- Window for a signal light that wraps a corner of a robot's plastic cover.
- The cover's wall is 3 mm thick and leans in by 1 degree toward the top. Its corner is cut at 45 degrees, 90 mm off each side, and blended with 60 mm radius outside, which the lean makes 61 mm at the opening.
- The opening runs 51 mm past both ends of the cut. It is 22 mm high and open below, and its two upper corners are cut at 45 degrees by 11 mm.
- A bumper rail's top edge is 24 mm below the opening's top.
- A row of white LEDs, 96 mm wide, stands about 10 mm behind the middle.
- It must show cyan, and be seen from the end and from the side.
- Each robot has four such corners: 1200 a year.

To be seen from two sides, the lens has to turn the corner in one piece. I cut it flat from 3 mm tinted acrylic by laser and bend it hot over a form, 45 degrees twice, with 58 mm inside radius. So its face continues the cover's to about 0.2 mm: it stands upright, and meets the leaning wall's face at half height. A form of wood or aluminium is the only tool.

The tint gives the colour, so plain white LEDs do.

It is 23 mm high, which leaves 1 mm above the bumper rail. The ends stand 0.4 mm clear of the opening, since the bent length varies a little. The top edge has no gap, because there it is bonded to the cover. The upper corners follow the opening's 11 mm cuts.

Both legs are equally long, so the piece is symmetrical and one shape fits all four corners.

The part in OpenSCAD (millimetres):

```openscad
// Light lens, drawn in its place at the robot's front right corner: x and y from the robot's middle, z up from the floor.

$fn = 360;

// half width and half length at GAUGE_Z
SHELL_X = 412;
SHELL_Y = 651;
SHELL_CUT = 90;
SHELL_R = 60;
WALL = 3;
GAUGE_Z = 115;
DRAFT = 1;
ROUTER_R = 3.5;
SILL_Z = 46;
// the lights reach LIGHT_RUN past the corner's ends, and are bonded along their tops
LIGHT_RUN = 51;
LIGHT_Z = 68;
LIGHT_CUT = 11;
LENS_GAP = 0.4;

// How far the draft has drawn the shell's wall in at height z.
function lean(z) = (z - GAUGE_Z) * tan(DRAFT);

LIGHT_X = SHELL_X - SHELL_CUT - LIGHT_RUN;
LIGHT_Y = SHELL_Y - SHELL_CUT - LIGHT_RUN;
FAR = 60;  // cutters reach this far past the shell

LENS_INSET = lean((SILL_Z + LIGHT_Z) / 2) + WALL / 2;

// A polygon with its outer corners rounded.
module rounded(points, r) {
    offset(r = r) offset(delta = -r) polygon(points);
}

// A light's opening seen square to the wall, from its end at start toward the corner.
module light_profile(start, gap = 0) {
    far = start + LIGHT_RUN + SHELL_CUT + FAR;
    rounded([
        [start + gap, 0],
        [start + gap, LIGHT_Z - LIGHT_CUT],
        [start + gap + LIGHT_CUT, LIGHT_Z],
        [far, LIGHT_Z],
        [far, 0]
    ], ROUTER_R);
}

module light_room(gap) {
    intersection() {
        translate([0, SHELL_Y + FAR, 0])
            rotate([90, 0, 0])
                linear_extrude(SHELL_Y + FAR)
                    light_profile(LIGHT_X, gap);
        rotate([90, 0, 90])
            linear_extrude(SHELL_X + FAR)
                light_profile(LIGHT_Y, gap);
    }
}

// The area inside the front right corner of the shell, inset from it.
module corner(inset) {
    shift = inset * tan(22.5);
    rounded([
        [0, 0],
        [0, SHELL_Y - inset],
        [SHELL_X - SHELL_CUT - shift, SHELL_Y - inset],
        [SHELL_X - inset, SHELL_Y - SHELL_CUT - shift],
        [SHELL_X - inset, 0]
    ], SHELL_R - inset);
}

module light_lens() {
    intersection() {
        translate([0, 0, SILL_Z - 1])
            linear_extrude(LIGHT_Z)
                difference() {
                    corner(LENS_INSET - WALL / 2);
                    corner(LENS_INSET + WALL / 2);
                }
        light_room(LENS_GAP);  // also trims the lens to its two ends
    }
}

light_lens();
```
